In a drone's direct-drive motor, this part ties the magnet ring to the shaft and the propeller hub, turning at up to 3,400 rpm with 16 N·m of torque and 330 N of lift; 800 are needed a year. Taking the hub's seat as zero and depths downward, the hub (50 mm boss, four M4 screws at ±11 and ±17 mm) sits on top; the shaft has an 18.06 mm seat down to 11 mm and a 24 mm head above zero; a wave spring of 22 mm outside diameter must be held down at 12 mm; and the magnet ring, 140 mm outside and 133 mm inside, begins at 16 mm, with its magnets from 21 mm down. The fixed windings, 118 mm across, reach up to 17 mm and a 44 mm bearing tower to 14 mm, and the windings need cooling air while spray drifts past.

Everything here must run true to one axis, so the cap is turned from 6061-T6. A spigot 4 mm deep centres the magnet ring, which is bonded on.

The roof is 7.5 mm thick under the hub, enough for M4 threads right through, and tapers to about 3 mm at the rim to save spinning mass. The torque loads each screw with only 16 / 0.0202 / 4 = 198 N.

A 30 mm boss reaches down to 12 mm. It lengthens the 18 mm bore for the shaft, which is pressed in 0.06 mm tight, and its end face bears on the wave spring. The shaft's head rests on the cap, so lift pulls against a shoulder and not only on the fit.

Nine slots, 5 mm high, let air out through the rim. A 32 mm cutter makes them from outside and leaves posts between them to carry the torque.

The part in CadQuery (millimetres):

```python
"""Rotor cap. z points up, and the hub's seat is at z = 88: a depth below the seat is 88 - z."""

from math import cos, degrees, radians, sin
import cadquery as cq

MOTOR_D = 140
BELL_SEAM = 72
BELL_RIM = 83
BELL_SEAT = 88
BELL_SEAT_D = 64
VENTS, VENT_Z, VENT_H, VENT_POST, VENT_SAW_D = 9, 75, 5, 8, 32
BELL_CEILING, BELL_BORE, RING_BORE, BELL_SPIGOT = 80.5, 127, 133, 4
BEARING_W = 10
BEARINGS_Z = (39, 64)
SHAFT_SEAT_D = 18
CAP_BOSS_D = 30
WAVE_SPRING_H = 2
HUB_SCREWS = [(-11, -17), (-11, 17), (11, -17), (11, 17)]

TOWER_TOP = BEARINGS_Z[1] + BEARING_W
CAP_BOSS_END = TOWER_TOP + WAVE_SPRING_H
CAP_OUTSIDE = [(RING_BORE / 2 - 0.52, BELL_SEAM - BELL_SPIGOT), (RING_BORE / 2 - 0.02, BELL_SEAM - BELL_SPIGOT + 0.5), (RING_BORE / 2 - 0.02, BELL_SEAM), (MOTOR_D / 2, BELL_SEAM),
               (MOTOR_D / 2, BELL_RIM - 0.8), (MOTOR_D / 2 - 0.8, BELL_RIM), (BELL_SEAT_D / 2 + 1.5, BELL_SEAT - 1.5), (BELL_SEAT_D / 2, BELL_SEAT)]
CAP_INSIDE = [(SHAFT_SEAT_D / 2 + 0.5, BELL_SEAT), (SHAFT_SEAT_D / 2, BELL_SEAT - 0.5), (SHAFT_SEAT_D / 2, CAP_BOSS_END), (CAP_BOSS_D / 2, CAP_BOSS_END), (CAP_BOSS_D / 2, BELL_CEILING),
              (BELL_BORE / 2, BELL_CEILING), (BELL_BORE / 2, BELL_SEAM - BELL_SPIGOT)]
VENT_SAW_AT = BELL_BORE / 2 - 3 + VENT_SAW_D / 2
VENT_SWEEP = 360 / VENTS - degrees((VENT_POST + 25) / (MOTOR_D / 2))


def make_vent():
    """One curved slot, centred on +x, with round ends."""
    a, r = radians(VENT_SWEEP / 2), VENT_SAW_D / 2
    inner, outer = VENT_SAW_AT - r, VENT_SAW_AT + r
    end_x = VENT_SAW_AT * cos(a) - r * sin(a)
    end_y = VENT_SAW_AT * sin(a) + r * cos(a)
    return (
        cq.Workplane("XY", origin=(0, 0, VENT_Z))
        .moveTo(inner * cos(a), -inner * sin(a))
        .threePointArc((inner, 0), (inner * cos(a), inner * sin(a)))
        .threePointArc((end_x, end_y), (outer * cos(a), outer * sin(a)))
        .threePointArc((outer, 0), (outer * cos(a), -outer * sin(a)))
        .threePointArc((end_x, -end_y), (inner * cos(a), -inner * sin(a)))
        .close()
        .extrude(VENT_H)
    )


def make_rotor_cap():
    part = (
        cq.Workplane("XZ")
        .polyline(CAP_OUTSIDE + CAP_INSIDE)
        .close()
        .revolve(360, (0, 0, 0), (0, 1, 0))
    )
    vent = make_vent()
    for k in range(VENTS):
        part = part.cut(vent.rotate((0, 0, 0), (0, 0, 1), k * 360 / VENTS))
    return part.faces(">Z").workplane(origin=(0, 0, BELL_SEAT)).pushPoints(HUB_SCREWS).hole(4)


result = make_rotor_cap()
```
